In a camera crane's drive housing, a motor plate and two encoder plates stand clear of the base plates behind them. This part holds one corner of such a plate, 72 mm from the base. An M5 screw runs through the raised plate, through this part and into a thread in the base. Under the motor, the belt pulls sideways with up to 260 N, shared by four corners. The motor plate's screws pass through slots 5.5 mm wide and 13.5 mm long, on which it slides to tension the belt. Beside the encoder plates, a gearbox case passes 11 mm from the screw's axis. The housing is dry and covered. Twelve go into each crane, 720 a year.

At 720 a year the part should need almost no work, so it is a plain sleeve: 12 mm bright 6061 bar, drilled 6 mm and faced to 72 mm. The screw does the holding, so the sleeve has no thread.

Equal length matters most, because the four sleeves under a plate set it parallel to its base, so all are faced to the same stop. The ends must also be square, to seat flat. Both are faced on the lathe, with a 0.4 mm chamfer outside.

With 12 mm outside, 5 mm remains to the gearbox case. The end face is about 70 mm², so a screw clamped to 5 kN presses on it with 71 MPa, well below the alloy's yield. Under a slot of the motor plate only about 39 mm² of it bears, at about 130 MPa, which is still about half the yield.

One corner's share of the belt pull is 65 N. With both ends held square, the moment is 65 × 72 / 2 = 2.3 N m, or 15 MPa in the sleeve.

CAD program (FreeCAD, mm):

```python
"""Pan post."""

import FreeCAD as App
import Part
from FreeCAD import Vector

WALL_Z, WALL_T = 5, 15  # where the base plate begins, from the gearbox's output face, and its thickness
PULLEY_Z = 68
PULLEY_W = 20
MOTOR_PLATE_T = 6
PINION_Z = 10
POST_D = 12
PAN_MOTOR_Z = PULLEY_Z + PULLEY_W + PINION_Z
PAN_POST = PAN_MOTOR_Z - MOTOR_PLATE_T - WALL_Z - WALL_T

d = POST_D
bore = 6
length = PAN_POST

post = Part.makeCylinder(d / 2, length)
rims = [e for e in post.Edges if isinstance(e.Curve, Part.Circle)]
post = post.makeChamfer(0.4, rims)
post = post.cut(Part.makeCylinder(bore / 2, length + 2, Vector(0, 0, -1)))

result = post
Part.show(result)
```
